This case sits at the small of the back and houses the controller of a worn machine. Datum: middle of its wearer-side face; x right, y up, z away from the back.

- Frame bar: 33.4 mm high, centred on y -19, between z 7.1 and 22.1. It runs out at both ends, with M3 threads at x ±55.
- Circuit board: 115 x 35 x 1.6 mm, underside at z 9, on grommets with 4 mm bores at (±53, 18.3), (0, 5.7) and (0, 31.3). An insulating sheet lies at z 6.4.
- Cables: 3.7 mm, entering each end at y 2.5, z 4.2, looped under the board and clipped at (±60.5, 28), z 7. Felt 3 mm thick fills each opening above its cable, up to the lid's foam.
- Lid: 144 x 78 mm, inner face at z 22.1, M3 screws at (±67, 26), on foam squeezed to 0.7 mm.
- Charging socket: 8 mm thread, left end, y 13.5, z 13.5.

It presses on the back with up to 71 N. Rain and sweat. 2,000 a year.

Seats at many heights in one box suit an injection moulding. It is flame-rated PC-ABS, because battery current runs through the board.

The box is an open tray with 2 mm walls and 1.5° of draft. A partition shuts the board's room off from the frame bar's, whose ends are open to the rain. Four ribs and two screw bosses carry the bar, so pressure on the back goes straight into it.

The board's bosses are stepped: 7 mm across up to the insulating sheet, 5.3 mm up to the grommet, then 4 mm through its bore. Each step sets one height. Two more bosses take the cable clips, and two take inserts for the lid's screws.

The openings for bar and cables are notches in the end walls, open at the rim, with flanks that lean 3° so that the mould shuts along them without slides. The socket's 8.2 mm hole faces sideways and is drilled afterwards.

CAD program (build123d, mm):

```python
"""Rear case. The brief's frame bar is called the bridge here; the frame's two side arms slide in it."""

import math
from build123d import *

def polar(r, angle):
    return r * math.cos(math.radians(angle)), r * math.sin(math.radians(angle))


def slope(angle):
    return math.tan(math.radians(angle))


RIGHT, LEFT = 1, -1
HANDS = (RIGHT, LEFT)
WALL, DRAFT = 2, 1.5
COVE_R, SHUT_OFF = WALL / 2, 3  # mouldings: the radius between walls, and the lean of edges along which cavity and core shut
CLEAR = {2: 2.2, 2.5: 2.7, 3: 3.2, 4: 4.3}  # clearance holes
SINK = {2: 4.5, 2.5: 5.6, 3: 6.7}  # ISO 10642 heads
CORNER_X, CORNER_R = -60, 52  # behind this x from the hip axis the hip housings curve round the wearer's back, with this radius
STIFFENER_T = 1.5
FILM_T = 0.5
BINDING_T = 0.5
BELT_BACK_R = CORNER_R - STIFFENER_T
BACK_X = CORNER_X - BELT_BACK_R - BINDING_T - FILM_T
BOARD_T = 1.6
BEND_X = -71
FRAME_Z = 60
TONGUE_ANGLE = 36
TUBE = (12, 12, 1.5, 2)
TUBE_STRAIGHT = 46
TUBE_BEND_R = 32
ARM_OFFSET = 9.2  # the right arm runs above the frame's middle and the left one below it, so that they pass each other
SOCKET, GUIDE = TUBE[0] + 0.2, TUBE[0] + 0.4  # the bores in which a side arm is bonded at its hip end, and slides in the bridge, where a clamp screw seats it on the wall nearer the wearer
LATCH_T = 1.5
ARM_LIFT = LATCH_T + SOCKET / 2
BRIDGE_WALL = 1.3
BRIDGE = (GUIDE + 2 * BRIDGE_WALL, 2 * ARM_OFFSET + GUIDE + 2 * BRIDGE_WALL)  # depth, height
CASE_SCREW_Y = 55
CABLE_D = 3.7
CLIP_REACH = 6
SIN, COS = polar(1, TONGUE_ANGLE)[::-1]
BRIDGE_X = BEND_X - TUBE_STRAIGHT * COS - ARM_LIFT * SIN - TUBE_BEND_R * (1 - SIN) - (GUIDE - TUBE[0]) / 2
BOX_L, BOX_H, BOX_R, BOX_Z = 144, 78, 6, 79
BRIDGE_AT = (FRAME_Z - BOX_Z, BACK_X - BRIDGE_X)
BOX_D = BRIDGE_AT[1] + BRIDGE[0] / 2
FOAM_GAP = 0.7
RIM_Z = BOX_D - FOAM_GAP
LID_SCREWS, LID_BOSS_D, INLET_AT, INLET_D = [(-67, 26), (67, 26)], 7.2, (13.5, 13.5), 8.2
LOOP_Y, LOOP_Z = (2.5, 34), 4.2  # under the board each side cable lies in a U that pays out as the frame is widened
CASE_CLIP = (60.5, LOOP_Y[1] - CLIP_REACH, 7)  # the top of the boss to which a P-clip holds the U's fixed end
GUARD_Z = 6.4
GUARD_SEAT = 7
MAIN_Z = 9
MAIN_SCREWS = [(-53, 18.25), (53, 18.25), (0, 5.7), (0, 31.3)]
DAMPER = (4, 5.6, 7.2, 1)  # the board floats on grommets, so that the plug on it follows the battery; bore, hole, flange and its thickness


def outline(corners):
    """A flat face through corners (x, y) or (x, y, radius); a negative radius is a chamfer."""
    with BuildSketch() as sketch:
        with BuildLine():
            Polyline(*[c[:2] for c in corners], close=True)
        make_face()
        for x, y, radius in (c for c in corners if len(c) > 2 and c[2]):
            (fillet if radius > 0 else chamfer)(sketch.vertices().sort_by_distance((x, y, 0))[0], abs(radius))
    return sketch.sketch


def oblong(x0, x1, y0, y1, radius=0):
    return [(x0, y0, radius), (x1, y0, radius), (x1, y1, radius), (x0, y1, radius)]


def turned(profile):
    """A solid of revolution about Z through (radius, z)."""
    with BuildPart() as part:
        with BuildSketch(Plane.XZ):
            add(outline(profile))
        revolve(axis=Axis.Z)
    return part.part


def peg(d, z0, z1, draft=0.0):
    """A round boss or core pin, d across at z0, that widens toward z1 by its draft."""
    return turned([(0, z0), (d / 2, z0), (d / 2 + abs(z1 - z0) * slope(draft), z1), (0, z1)])


def slab(corners, z0, z1, draft=0.0, plane=Plane.XY):
    """An outline extruded from z0 to z1, narrowing by its draft."""
    with BuildPart() as part:
        with BuildSketch(plane.offset(z0)):
            add(outline(corners))
        extrude(amount=abs(z1 - z0), dir=plane.z_dir * (z1 - z0), taper=draft)
    return part.part


def countersunk(d, z0, z1):
    """A hole for an ISO 10642 screw whose head is flush at z0."""
    seat = z0 + math.copysign((SINK[d] - CLEAR[d]) / 2, z1 - z0)
    return turned([(0, z0), (SINK[d] / 2, z0), (CLEAR[d] / 2, seat), (CLEAR[d] / 2, z1), (0, z1)])


def inlet_plane():
    """The outside of the rear case's left end wall, where the charging socket sits."""
    return Plane(((RIM_Z - INLET_AT[1]) * slope(DRAFT) - BOX_L / 2, *INLET_AT), x_dir=(0, 1, 0), z_dir=(-1, 0, -slope(DRAFT)))


def tray(length, height, radius, rim, floor, less=0.0):
    """A rounded box that narrows from its rim to its floor."""
    return slab(oblong(less - length / 2, length / 2 - less, less - height / 2, height / 2 - less, radius - less), rim, floor, DRAFT)


BRIDGE_SCREWS = [(hand * CASE_SCREW_Y, BRIDGE_AT[0]) for hand in HANDS]
BRIDGE_SEAT, CHANNEL_LOW, CHANNEL_TOP = BOX_D - BRIDGE[0], BRIDGE_AT[0] - BRIDGE[1] / 2 - 0.15, BRIDGE_AT[0] + BRIDGE[1] / 2 + 0.15
PORT_R, NOTCH_R = CABLE_D / 2 + 0.2, 2
BRIDGE_CHANNEL, CABLE_PORT = (CHANNEL_LOW, CHANNEL_TOP, BRIDGE_SEAT), (LOOP_Y[0] - PORT_R, LOOP_Y[0] + PORT_R, LOOP_Z - PORT_R)  # two flanks and the floor
PARTITION, DAMPER_TOP = (CHANNEL_TOP + 0.1, 0.2), MAIN_Z + BOARD_T + DAMPER[3]


def end_notches():
    """The bridge's channel and the cable's port in both end walls; their flanks lean, as the mould shuts along them."""
    top, foot = BOX_D + 1, NOTCH_R * slope(SHUT_OFF)
    with BuildPart() as part:
        for low, high, floor in (BRIDGE_CHANNEL, CABLE_PORT):
            flare = (top - floor) * slope(SHUT_OFF) - foot
            add(slab([(low + foot, floor, NOTCH_R), (high - foot, floor, NOTCH_R), (high + flare, top), (low - flare, top)], -BOX_L, BOX_L, plane=Plane.YZ))
        add(slab(oblong(2 * WALL - BOX_L / 2, BOX_L / 2 - 2 * WALL, -BOX_H, BOX_H), 0, top, DRAFT), mode=Mode.SUBTRACT)
        add(slab(oblong(-WALL - BOX_L / 2, BOX_L / 2 + WALL, -BOX_H, BOX_H), top, 0, SHUT_OFF), mode=Mode.INTERSECT)
    return part.solids()


def case_blank():
    with BuildPart() as rooms:  # a partition shuts the board's room off from the bridge's
        add(tray(BOX_L, BOX_H, BOX_R, RIM_Z, WALL, WALL))
        add(slab(oblong(-BOX_L, BOX_L, *PARTITION), WALL, RIM_Z, 0.7), mode=Mode.SUBTRACT)
        fillet([edge for edge in rooms.edges().filter_by_position(Axis.Y, *PARTITION) if WALL + COVE_R < edge.center().Z < RIM_Z - COVE_R], 1.2 * COVE_R)
        fillet(rooms.edges().group_by(Axis.Z)[0], COVE_R)
    with BuildPart() as part:
        add(tray(BOX_L, BOX_H, BOX_R, RIM_Z, 0))
        fillet(part.edges().group_by(Axis.Z)[0], 2)
        add(rooms.part, mode=Mode.SUBTRACT)
        add(end_notches(), mode=Mode.SUBTRACT)
        # ribs and bosses bear the bridge, the guard, the board, the clips and the lid, and part the two cables
        with Locations(*[(x, BRIDGE_AT[0]) for x in (-42, -14, 14, 42)]):
            add(slab(oblong(-0.7, 0.7, -14, 14), WALL, BRIDGE_SEAT, 1))
        add(slab(oblong(-0.7, 0.7, MAIN_SCREWS[2][1], MAIN_SCREWS[3][1]), WALL, GUARD_Z, 1))
        with Locations(*[(hand * (CASE_CLIP[0] + 3), CASE_CLIP[1] - 0.6) for hand in HANDS]):
            add(slab(oblong(-1.8, 1.8, -1, 1), WALL, CASE_CLIP[2] - 0.5, 1))
        with Locations(*[(hand * CASE_CLIP[0], CASE_CLIP[1]) for hand in HANDS]):
            add(peg(4.8, CASE_CLIP[2], WALL, 1))
            add(peg(1.7, 1.5, CASE_CLIP[2], 0.6), mode=Mode.SUBTRACT)
        with Locations(*BRIDGE_SCREWS):
            add(peg(7.5, BRIDGE_SEAT, WALL, 3))
            add(countersunk(3, 0, BRIDGE_SEAT), mode=Mode.SUBTRACT)
        with Locations(*MAIN_SCREWS):
            add(peg(GUARD_SEAT, GUARD_Z, WALL, 1))
            add(peg(DAMPER[1] - 0.3, MAIN_Z - DAMPER[3], GUARD_Z, 1))
            add(peg(DAMPER[0], DAMPER_TOP, WALL, 0.6))
            add(peg(1.7, 3, DAMPER_TOP, 0.6), mode=Mode.SUBTRACT)
        with Locations(*LID_SCREWS):
            add(peg(LID_BOSS_D, BOX_D, WALL, 0.6))
            add(peg(3.55, WALL, BOX_D, 0.6), mode=Mode.SUBTRACT)
    return part.part


with BuildPart() as part:
    add(case_blank())
    with Locations(inlet_plane().location):
        Cylinder(INLET_D / 2, 3 * WALL, mode=Mode.SUBTRACT)

result = part.part
```
